Behind a pump's high-pressure seal, the gap around the piston has to be closed, or the soft seal is squeezed into it.

- Pocket: in a steel holder, 6 mm across and 3 mm deep, with a 3.6 mm hole through its floor. The ring must end flush with the mouth and stay in when the seal is changed.
- Piston: polished zirconia, 3.2 mm, stroke 12 mm, up to 21 mm/s. Guide it without scratching it.
- Seal: polyethylene, resting on the ring at the pocket's mouth. It presses with 120 MPa in work and an estimated 215 MPa if a blocked drive stalls.
- Liquids: water, methanol, ethanol and acetonitrile, at 4 to 55 °C.
- Quantity: 4,000 a year.

The ring must run close to a polished ceramic rod, so a metal one would risk leaving metal on it. PEEK slides well and withstands all four solvents. I turn it from rod, because both diameters need close tolerances.

The outside is 6.04 mm, a press fit of 0.04 mm that holds the ring in its pocket. A taper over the first 0.2 mm guides it in. The squeeze closes the bore by about as much as the outside, so I ream the bore to 3.30 mm. Once pressed in, it should keep roughly 0.06 mm of play on the piston at rest. In work about 0.02 mm of that is left: the steel keeps the ring from spreading outward, so 120 MPa on its face closes the bore by about another 0.04 mm. A bore of 3.26 mm would keep only 0.02 mm at rest and grip the piston in work. The bare hole in the holder would leave 0.4 mm.

At 3 mm high, the ring fills the pocket and gives the seal a level face.

The working pressure of 120 MPa is about the compressive strength of PEEK. The ring therefore relies on the steel around it, and its creep toward the 3.6 mm hole is to be tested, as is the stall. So is its creep toward the piston: at this load the bore may close by more than the elastic 0.04 mm and use up the 0.02 mm of play. Its foot bears only from that hole out to the taper's 5.8 mm end, where the stress is about 145 MPa. It will yield there, and the space beside the taper lets the ring sink for good, by less than 0.01 mm below the mouth. The taper is short for this reason: one of 0.5 mm, starting at 5.5 mm, would raise the stress to about 175 MPa and let the ring sink by up to 0.05 mm. In work the ring also shortens elastically by about 0.07 mm, which it regains at rest.

The part in FreeCAD (millimetres):

```python
"""Backup ring."""

import FreeCAD as App
import Part
from FreeCAD import Vector

PISTON_D = 3.2
BACKUP_D = 6
RING_H = 3
Z = Vector(0, 0, 1)

BACKUP_RING = [(BACKUP_D - 0.2, 0), (BACKUP_D + 0.04, 0.2), (BACKUP_D + 0.04, RING_H)]  # closes the gap behind the pressure seal

(d0, z0), (d1, z1), (d2, z2) = BACKUP_RING
cone = Part.makeCone(d0 / 2, d1 / 2, z1 - z0, Vector(0, 0, z0), Z)
body = Part.makeCylinder(d2 / 2, z2 - z1, Vector(0, 0, z1), Z)
bore = Part.makeCylinder((PISTON_D + 0.1) / 2, RING_H)  # the press fit and the working pressure each close it by about 0.04

result = cone.fuse(body).removeSplitter().cut(bore)
Part.show(result)
```
